The cover closes a robot's elbow housing over two motors and their plugs. Datum: elbow axis in the arm's mid-plane; x forward, y left, z up, in mm.

- Joint: a vertical plane through x -116, y -52, running forward and left at 43° to x. A gasket on it is 0.8 thick when squeezed.
- M6 threads in the plane, as distance from that point / height: 125/226, 198/186, 198/104, 8/180, 4/100, 125/-70.
- The housing's outline goes on over the cover: y up to 98, z -86 to 238, back at x -115 on top, -133 at z 60 and -77 at the bottom.
- One motor, 80 square, lies along y at x -69, z 0, and ends at y 118. Room there up to y 190.
- The other, 60 square, lies along x at y -45, z 175, and ends at x -64. Its sockets face back, with their mouths at x -72.
- Keeps out card dust; bears knocks only.
- 120 a year.

The shape is hollow and curved on all sides, and 120 a year pays for no die. It is therefore sand cast in A356, then milled on the joint. Walls are 5 mm, since nothing but knocks loads them.

The outside carries on the housing's lines. The motor ends 20 mm beyond the side wall at y 98, so a tapered bulge rises there to y 168. Its inner face at 163 leaves 45 mm behind the motor.

The slanting joint opens the elbow to the back and the side at once, so both motors can be reached.

Six M6 screws press the cover on its gasket through lugs about 8 mm thick. Above each lug a recess runs out through the nearest wall, which lets screw and key in from outside.

CAD program (build123d, mm):

```python
"""Elbow cover."""

import math
from functools import cache
from typing import NamedTuple
from build123d import *

X = Vector(1, 0, 0)
Y = Vector(0, 1, 0)
Z = Vector(0, 0, 1)
CUT, COMMON = Mode.SUBTRACT, Mode.INTERSECT
PITCH = {2.5: 0.45, 3: 0.5, 4: 0.7, 5: 0.8, 6: 1, 8: 1.25, 10: 1.5, 12: 1.75, 16: 2}
CLEARANCE = {2.5: 2.9, 3: 3.4, 4: 4.5, 4.8: 5.5, 5: 5.5, 6: 6.6, 8: 9, 10: 11, 12: 13.5, 16: 17.5}
COUNTERBORE = {3: 6.5, 4: 8, 5: 10, 6: 11, 8: 15, 10: 18, 12: 20, 16: 32}
DRILL_POINT = 0.3  # length of a 118 degree point, in diameters
STOCK = 3  # on the machined faces of castings, which are drawn without their small inside fillets
LEAD_IN = 0.5
GASKET_GAP = 0.8


class Seat(NamedTuple):
    """Round machined recesses: floors at the points, open for reach along out. inner is the hole that is there already."""
    name: str
    points: list
    out: Vector
    d: float
    reach: float
    inner: float = 0
    mouth: float = 0  # a seat that fits has a lead-in this far above its floor


class Land(NamedTuple):
    """A milled flat or pocket, w along across by h, with corners of radius r."""
    name: str
    at: Vector
    out: Vector
    across: Vector
    w: float
    h: float
    reach: float = STOCK + 1
    r: float = 26


class Holes(NamedTuple):
    """Drilled holes that enter at the points, against out."""
    name: str
    points: list
    out: Vector
    d: float
    depth: float
    tap: float = 0
    thread: float = 0
    ream: bool = False


class Bolts(NamedTuple):
    """A set of screws: points on the face where the thread begins, heads grip further along out."""
    m: float
    length: float
    points: list
    out: Vector
    grip: float
    head: str = "Cap"

    def name(self):
        return f"{self.head} screw {'M' * (self.m in PITCH)}{self.m}x{self.length}"

    def heads(self):
        return [Vector(p) + self.out * self.grip for p in self.points]

    def thread(self):
        return math.ceil(self.length - self.grip + 1.5 * PITCH[self.m])

    def tapped(self, name, through=0):
        return tapped(name, self.points, self.out, self.m, through + 2.5 * PITCH[self.m] if through else self.thread())

    def clear(self, name, under=0):
        return Holes(name, [p - self.out * under for p in self.heads()], self.out, CLEARANCE[self.m], self.grip - under + 1)

    def seats(self, name, reach, d=0):
        return Seat(name, self.heads(), self.out, d or COUNTERBORE[self.m], reach)

    def listed(self):
        return [thread(False, self.m, p, Vector(p) - self.out * self.thread()) for p in self.points]


def tapped(name, points, out, m, depth):
    return Holes(name, points, out, round(m - PITCH[m] + 0.01, 1), depth + 2 * PITCH[m], m, depth)


def thread(male, d, a, b, pitch=0):
    return {"male": male, "d": d, "pitch": pitch or PITCH[d], "from": list(a), "to": list(b)}


def facing(at, out):
    """The plane through at whose normal is out; its x is the next axis round."""
    out = Vector(out)
    return Plane(Vector(at), x_dir=X if abs(out.Z) > 0.99 else Z if abs(out.Y) > 0.01 else Y, z_dir=out)


def polar(radius, angle):
    return radius * math.cos(math.radians(angle)), radius * math.sin(math.radians(angle))


def both(points):
    """An outline that is symmetric about its first axis, from its upper half."""
    return [*points, *((p[0], -p[1], *p[2:]) for p in reversed(points))]


BASE_FACE = 608
SHOULDER = Vector(150, 0, 445)
LOWER_ARM = 700
ELBOW_RISE = 115
FOREARM = 795
POSE = {"swing": 10, "shoulder": 9.5, "elbow": -16.7, "roll": -18.3, "bend": 89, "turn": 0}
ELBOW_HALF, ELBOW_TOP, ELBOW_BOTTOM, ELBOW_WALL = 98, 238, -86, 7
ELBOW_FRONT = 128
ELBOW_SIDE = [(135, ELBOW_TOP + 5), (-114, ELBOW_TOP + 5), (-128, 190), (-133, 60), (-124, -52), (-70, ELBOW_BOTTOM - 5), (135, ELBOW_BOTTOM - 5)]
BULGE_ROOT = [(28, -82), (28, 34), (-2, 66), (-122, 66), (-128, 20), (-121, -50), (-72, -82)]
BULGE_END = [(2, -70), (2, 28), (-22, 56), (-120, 56), (-126, 16), (-118, -46), (-76, -70)]
BULGE_FACE = 168
SEAM_ANGLE = 43
SEAM = Plane((-116, -52, 0), x_dir=(*polar(1, SEAM_ANGLE), 0), z_dir=(*polar(1, SEAM_ANGLE + 90), 0))  # between housing and cover; its y points down
SEAM_SCREWS = {(125, -226): 270, (198, -186): 0, (198, -104): 0, (8, -180): 180, (4, -100): 180, (125, 70): 90}  # and the way to the nearest wall
COVER_BOLTS = Bolts(6, 20, [SEAM.from_local_coords(p) for p in SEAM_SCREWS], SEAM.z_dir, 9)
GRIPPER_BOTTOM = 512
CUP_HEIGHT = 28


def plan(z):
    return Plane.XY.offset(z)


def side(y):
    """Sketch in x and z; it is extruded toward -y."""
    return Plane.XZ.offset(-y)


def front(x):
    """Sketch in y and z; it is extruded toward +x."""
    return Plane.YZ.offset(x)


def outline(points, r=0):
    """A polygon; a third number, or r, rounds a corner."""
    if sum(a[0] * b[1] - b[0] * a[1] for a, b in zip(points, [*points[1:], points[0]])) < 0:
        points = points[::-1]
    with BuildSketch() as sketch:
        Polygon(*[p[:2] for p in points], align=None)
        for p in points:
            if radius := p[2] if len(p) > 2 else r:
                fillet(sketch.vertices().sort_by_distance((*p[:2], 0))[0], radius)
    return sketch.sketch


def oblong(x0, x1, y0, y1, r=0):
    return outline([(x0, y0), (x1, y0), (x1, y1), (x0, y1)], r)


def centred(w, h, r=0, at=(0, 0)):
    return oblong(at[0] - w / 2, at[0] + w / 2, at[1] - h / 2, at[1] + h / 2, r)


def slots(length, width, points, angle=0):
    with BuildSketch() as sketch:
        with Locations(*points):
            SlotOverall(length, width, rotation=angle)
    return sketch.sketch


def pad(plane, sketch, amount, mode=Mode.ADD):
    extrude(plane * sketch, amount, dir=plane.z_dir, mode=mode)


def machine(cuts):
    """Takes seats, lands and holes out of the part that is being built."""
    for cut in cuts:
        if isinstance(cut, Land):
            pad(Plane(cut.at, x_dir=cut.across, z_dir=cut.out), centred(cut.w, cut.h, cut.r), cut.reach, CUT)
            continue
        r = cut.d / 2
        if isinstance(cut, Seat):
            mouth = [(r, cut.mouth - LEAD_IN), (r + 2 * LEAD_IN, cut.mouth + LEAD_IN), (r, cut.mouth + LEAD_IN)] if cut.mouth else []
            profile = [(0, 0), (r, 0), *mouth, (r, cut.reach), (0, cut.reach)]
        else:
            mouth = [(r, -cut.thread), (cut.tap / 2, -cut.thread), (cut.tap / 2, 1)] if cut.tap else [(r, 1)]
            profile = [(0, -cut.depth - DRILL_POINT * cut.d), (r, -cut.depth), *mouth, (0, 1)]
        tool = Solid.revolve((Plane.XZ * outline(profile)).face(), 360, Axis.Z)
        add([facing(p, cut.out).location * tool for p in cut.points], mode=CUT)


def elbow_section(wall=0, bottom=ELBOW_BOTTOM):
    half, top, low = ELBOW_HALF - wall, ELBOW_TOP - wall, bottom + wall
    right = [(half - 14, low), (half, low + 14), (half, top - 33), (half - 14, top)]
    return outline(right + [(-y, z) for y, z in reversed(right)], 7)


def inset(points, wall, r):
    with BuildSketch() as sketch:
        add(outline(points))
        if wall:
            offset(amount=-wall, kind=Kind.INTERSECTION)
        fillet(sketch.vertices(), r)
    return sketch.sketch


@cache
def elbow_body(wall=0):
    """Housing and cover as one, or with wall the room in them."""
    with BuildPart() as part:
        pad(front(-140), elbow_section(wall), 140 + (ELBOW_FRONT - 24 if wall else ELBOW_FRONT + STOCK))
        pad(side(110), inset(ELBOW_SIDE, wall, 3), 220, COMMON)
        pad(plan(-100), inset(both([(160, 110), (-106, 110), (-140, 66)]), wall, 3), 360, COMMON)
        with BuildPart() as bulge:
            loft([side(60) * inset(BULGE_ROOT, wall, 12), side(BULGE_FACE - wall) * inset(BULGE_END, wall, 12)])
            fillet(bulge.edges().group_by(Axis.Y)[-1], 5)
    return part.part


def seam_lugs(width):
    """From each of the cover's screws out through the nearest wall."""
    return Sketch() + [slots(width + 50, width, [Vector(p) + polar(25, angle)], angle) for p, angle in SEAM_SCREWS.items()]


SEAM_MIDDLE = SEAM.from_local_coords((100, -76))


@cache
def elbow_cover_skin():
    with BuildPart() as part:
        add(elbow_body())
        split(bisect_by=SEAM.offset(GASKET_GAP - STOCK), keep=Keep.TOP)
        pad(SEAM.offset(COVER_BOLTS.grip + 2), seam_lugs(16), 170, CUT)
    return part.part


@cache
def elbow_cover_room():
    with BuildPart() as part:
        add(elbow_body(ELBOW_WALL - 2))
        split(bisect_by=SEAM.offset(-12), keep=Keep.TOP)
        pad(SEAM.offset(-20), seam_lugs(26), 190, CUT)
    return part.part


ELBOW_COVER_CUTS = [Land("joint face", SEAM_MIDDLE + SEAM.z_dir * GASKET_GAP, -SEAM.z_dir, Z, 360, 290, 5), Holes("screws", COVER_BOLTS.points, -SEAM.z_dir, 6.6, COVER_BOLTS.grip + 1), COVER_BOLTS.seats("screw seats", 3, 12)]


def reach(x, y, z, heading=0):
    swing = (math.degrees(math.atan2(y, x)) + 270) % 360 - 180
    out, up = math.hypot(x, y) - SHOULDER.X, z + GRIPPER_BOTTOM + CUP_HEIGHT - BASE_FACE - SHOULDER.Z
    far, upper = math.hypot(out, up), math.hypot(FOREARM, ELBOW_RISE)
    shoulder = math.degrees(math.atan2(out, up) - math.acos((LOWER_ARM ** 2 + far ** 2 - upper ** 2) / (2 * LOWER_ARM * far)))
    bent = 90 + math.degrees(math.atan2(ELBOW_RISE, FOREARM) - math.acos((LOWER_ARM ** 2 + upper ** 2 - far ** 2) / (2 * LOWER_ARM * upper)))
    angles = {"swing": swing, "shoulder": shoulder, "elbow": bent, "roll": 0, "bend": 90 - shoulder - bent, "turn": swing - heading}
    return {name: round(angle - POSE[name], 1) for name, angle in angles.items()}


skin = elbow_cover_skin()
room = elbow_cover_room()
cuts = ELBOW_COVER_CUTS

with BuildPart() as part:
    add(skin)
    if room:
        add(room, mode=CUT)
    machine(cuts)

result = part.part
```
